- Ends the tubular arm of a camera head, and joins it to a gear housing. The arm has one at each end.
- Datum: the middle of the joint's face. x runs along the housing's output axis, y across it.
- Housing: its face is 60 mm in x and 164 mm in y. It has M6 threads at x ±21, y ±42. A flat key, 24.96 mm wide in x, stands 2.8 mm proud of it and runs along y.
- Arm: a 50 mm square aluminium tube, wall 4, centred on the other side and welded all round. The tube is closed once both ends are on.
- Load: 85 N m of bending about y from the camera's weight, and 70 N m peak about x from the drive.
- The joint must come back to the same aim after it has been apart.
- Eight a year.

Bending about y is the harder case, as the screws stand only 42 mm apart in x. Turning about the flange's edge, the far pair pulls about 0.8 kN a screw, which is little for M6. So aim decides the shape more than strength.

I mill it from 6061 plate, which welds to the arm's tube. It is 60 × 104 × 10 mm: as wide as the housing, and long enough that the screw heads at y ±42 clear the tube by 12 mm, with room for the weld and a key.

A groove 25 mm wide and 3 mm deep runs the whole length in y and takes the housing's key. Over 104 mm it sets the arm's angle, and the screws in their 6.6 mm holes only clamp. The key has only 0.04 mm of play in it, and the weld's shrinkage can bow the plate by more than that. So I leave 1 mm extra on the joint's face, and mill the face and the groove to size after both ends are welded on. The program shows the finished size.

A 6.6 mm hole in the middle lets hot air out of the closed tube during welding, so it doesn't blow through the last of the seam.

CAD program (build123d, mm):

```python
"""Arm flange."""

from build123d import *

CLEAR = {3: 3.4, 4: 4.5, 5: 5.5, 6: 6.6, 8: 9, 10: 11}
UNIT_T = 60
KEY = (25, 6)
ARM_SCREWS = (42, 84)
ARM_FLANGE = (UNIT_T, 104, 10)
UP = (0, 0, 1)
RIGHT = (1, 0, 0)
BELOW = (Align.CENTER, Align.CENTER, Align.MAX)
SIDES = (-1, 1)


def facing(at, normal, x=None):
    return Plane(at, x_dir=x, z_dir=normal).location


def grid(dx, dy, x=0, y=0):
    return [(x + i * dx / 2, y + j * dy / 2) for i in SIDES for j in SIDES]


def level(points, z, normal=UP):
    """Places on a level face."""
    return [facing((x, y, z), normal, RIGHT) for x, y in points]


def bore(d, depth, lead_in=0):
    Cylinder(d / 2, depth, align=BELOW, mode=Mode.SUBTRACT)
    if lead_in:
        Cone(d / 2, d / 2 + lead_in, lead_in, align=BELOW, mode=Mode.SUBTRACT)


with BuildPart() as flange:
    with BuildSketch():
        RectangleRounded(*ARM_FLANGE[:2], 4)
    extrude(amount=ARM_FLANGE[2])
    Box(KEY[0], ARM_FLANGE[1], KEY[1], mode=Mode.SUBTRACT)
    with Locations(*level(grid(*ARM_SCREWS), ARM_FLANGE[2])):
        bore(CLEAR[6], ARM_FLANGE[2])
    with Locations((0, 0, ARM_FLANGE[2])):  # vents the welded arm
        bore(6.6, ARM_FLANGE[2])

result = flange.part
```
